- Holds eight lamp housings on a moving table while two needles, 106 mm apart across the table, glue two at once.
- Housing: 35 mm across × 22 × 12 high, corners 4 mm, glued from above, put in and taken out by hand. From the middle of one long side a tail 13.5 mm wide and 7 high, level with the underside, reaches out 29 mm.
- Datum: the table's centre, x outward. The table is 182 mm wide (x) and 180 deep.
- Table: dowels of 5 mm at x −37.5 and 6 mm at x 62.5, both at y 0 and 2.5 mm proud. M4 threads on a 25 mm grid to ±75.
- Room: not past the table's inner edge at x −91; up to 60 mm beyond the outer edge; no deeper than the table.
- Load 80 N. Glue gets spilt.
- 1,200 a year.

Four housings in a row at half the needles' spacing, 53 mm, let the needles fill nests one and three, then two and four. With its rims such a row is about 197 mm long, more than the table, so the plate is 225 mm wide and overhangs outward.

I mill it from 20 mm phenolic laminate. It weighs about half as much as aluminium, which helps a table that starts and stops all day, and it is softer on moulded parts.

The nests are 7 mm deep with 0.2 mm of play a side, so 5 mm of each housing stands out to be gripped. A rim chamfer, 1.5 mm wide and 2.6 deep, leads the part in. A slot 14.5 mm wide, also 7 deep, runs through each pair of nests and takes the housings' tails, with 0.5 mm of play a side.

Four M4 screws sit in counterbores between the slots. The dowel holes are 6 mm deep from below, with 0.05 mm of play.

The model, in CadQuery:

```python
"""Fixture. Its origin is the middle of the plate's underside, 21.5 mm outward (+x) of the table's centre."""

import math
import cadquery as cq

CLEARANCE = {3: 3.4, 4: 4.5, 5: 5.5, 6: 6.6}  # ISO 273, medium
COUNTERBORE = {3: 6, 4: 8, 5: 10}
LEAD_IN = 0.3
SLIPPED = {4: 4.05, 5: 5.05, 6: 6.05}
TABLE_W = 182
TABLE_D = 180
FIXTURE_W, FIXTURE_T, NEST_PITCH, SLOT_W, SLOT_DEPTH, NEST_ROW = 225, 20, 53, 14.5, 7, 45
FIXTURE_X = (FIXTURE_W - TABLE_W) / 2  # flush with the table's inner edge
FIXTURE_SCREWS = [(x - FIXTURE_X, y) for x in (-25, 75) for y in (-75, 75)]
FIXTURE_DOWELS = {5: -37.5 - FIXTURE_X, 6: 62.5 - FIXTURE_X}  # of two diameters, so that the fixture goes on one way only
NEST_LEAD, NEST_SLOPE = 1.5, 30
NEST_LEAD_DEPTH = NEST_LEAD / math.tan(math.radians(NEST_SLOPE))
NESTS = 4
WORK_W = 35
WORK_D = 22


def nests():
    return (
        cq.Sketch()
        .rarray(NEST_PITCH, 2 * NEST_ROW, NESTS, 2)
        .rect(WORK_W + 0.4, WORK_D + 0.4)
        .reset()
        .vertices()
        .fillet(4.2)
    )


def slot_leads():
    """The slots' rims are chamfered like the nests', to just short of their ends."""
    return (
        cq.Sketch()
        .rarray(NEST_PITCH, 1, NESTS, 1)
        .rect(SLOT_W, TABLE_D - 4)
        .reset()
        .vertices()
        .fillet(3)
    )


top = cq.Workplane("XY", origin=(0, 0, FIXTURE_T))
underside = cq.Workplane(cq.Plane(origin=(0, 0, 0), xDir=(1, 0, 0), normal=(0, 0, -1)))

fixture = (
    cq.Workplane("XY")
    .box(FIXTURE_W, TABLE_D, FIXTURE_T, centered=(True, True, False))
    .edges("|Z")
    .fillet(4)
    .copyWorkplane(top)
    .rarray(NEST_PITCH, 1, NESTS, 1)
    .rect(SLOT_W, TABLE_D)
    .cutBlind(-SLOT_DEPTH)
)
fixture = fixture.cut(top.placeSketch(nests()).extrude(-SLOT_DEPTH))

for rims in (nests(), slot_leads()):
    lead = (
        cq.Workplane("XY", origin=(0, 0, FIXTURE_T - NEST_LEAD_DEPTH))
        .placeSketch(rims)
        .extrude(NEST_LEAD_DEPTH, taper=-NEST_SLOPE)
    )
    fixture = fixture.cut(lead)

fixture = (
    fixture.copyWorkplane(top)
    .pushPoints(FIXTURE_SCREWS)
    .cboreHole(CLEARANCE[4], COUNTERBORE[4], 7)
)
for d, x in FIXTURE_DOWELS.items():
    fixture = (
        fixture.copyWorkplane(underside)
        .pushPoints([(x, 0)])
        .cskHole(SLIPPED[d], SLIPPED[d] + 2 * LEAD_IN, 90, depth=6)
    )

result = fixture
```
